We need an adjustable upper stop in the top of a pipette's grip. It sets where the plunger's sprung stop sleeve rests: 1 mm of height is worth 20 µL, and service staff must be able to set 1 µL.

Depths are from the grip's rim. The grip has an M18 × 1 internal thread from 10 up to 3 mm deep; above it a plain bore opens from 18.0 to 18.1 mm at the rim. The sleeve's flange, 16.5 mm outside and 11.2 mm inside, is pushed up against your part with up to 11 N. It should rest 8 mm deep, adjustable by 1 mm either way. The plunger, 10.5 mm in diameter, slides through the middle.

The setting must survive knocks and years of strokes, yet turn with a key from above, round the plunger. At the middle setting nothing may stand above the rim. Yearly need: 20,000.

The grip's thread settles the resolution: 1 mm a turn is 20 µL, so 1 µL is 18°, easy to set with a key. I make a threaded ring 8 mm high, flush with the rim at the middle setting. It is moulded in acetal, which turns smoothly in the thread; two cheeks form the outside.

The hole tapers from 10.9 to 10.7 mm, so the plunger clears it by at least 0.1 mm a side.

A free-running thread would creep. Above the thread I cut a groove 1.4 mm wide and 0.8 mm deep for a bought O-ring of 1 mm cord. It sits in the plain bore, where about 0.83 mm is left for it, and its 17% squeeze brakes the ring without a locknut.

The key enters four curved pockets in the top, 1.3 mm wide and 3 mm deep, on a 6.8 mm radius. They leave about 0.75 mm of wall to the O-ring's groove.

The model, in FreeCAD:

```python
"""Calibration nut.

Z points up from its lower face, which lies 8 mm below the grip's rim at the middle setting.
CALIBRATION_Z (this face) and BRAKE_Z (the O-ring's middle) are heights from the grip's foot, 104.5 mm below the rim.
"""

import math

import FreeCAD as App
import Part
from FreeCAD import Vector

PLAY = 0.1
CALIBRATION_D = 18
CALIBRATION_Z = 96.5
CALIBRATION_H = 8
BRAKE_Z = 103


def polar(radius, angle, z=0):
    a = math.radians(angle)
    return Vector(radius * math.cos(a), radius * math.sin(a), z)


def slot_arc(radius, start, end, width, z):
    """Face of an arc-shaped slot with round ends, centred on the Z axis."""
    inner, outer = radius - width / 2, radius + width / 2
    start_tip = polar(radius, start, z) + polar(width / 2, start - 90)
    end_tip = polar(radius, end, z) + polar(width / 2, end + 90)
    middle = (start + end) / 2
    arcs = [
        Part.Arc(polar(outer, start, z), polar(outer, middle, z), polar(outer, end, z)),
        Part.Arc(polar(outer, end, z), end_tip, polar(inner, end, z)),
        Part.Arc(polar(inner, end, z), polar(inner, middle, z), polar(inner, start, z)),
        Part.Arc(polar(inner, start, z), start_tip, polar(outer, start, z)),
    ]
    return Part.Face(Part.Wire([arc.toShape() for arc in arcs]))


r, groove = CALIBRATION_D / 2, BRAKE_Z - CALIBRATION_Z
corners = [
    (5.45, 0),
    (r, 0),
    (r, groove - 0.7),
    (r - 0.8, groove - 0.7),  # an O-ring brakes the thread
    (r - 0.8, groove + 0.7),
    (r - PLAY, groove + 0.7),
    (r - PLAY, CALIBRATION_H),
    (5.35, CALIBRATION_H),
]
section = Part.Face(Part.makePolygon([Vector(x, 0, z) for x, z in corners + corners[:1]]))
nut = section.revolve(Vector(0, 0, 0), Vector(0, 0, 1), 360)

# pockets for the service tool
for angle in range(0, 360, 90):
    pocket = slot_arc(6.8, angle + 22, angle + 68, 1.3, CALIBRATION_H)
    nut = nut.cut(pocket.extrude(Vector(0, 0, -3)))

result = nut
Part.show(result)
```
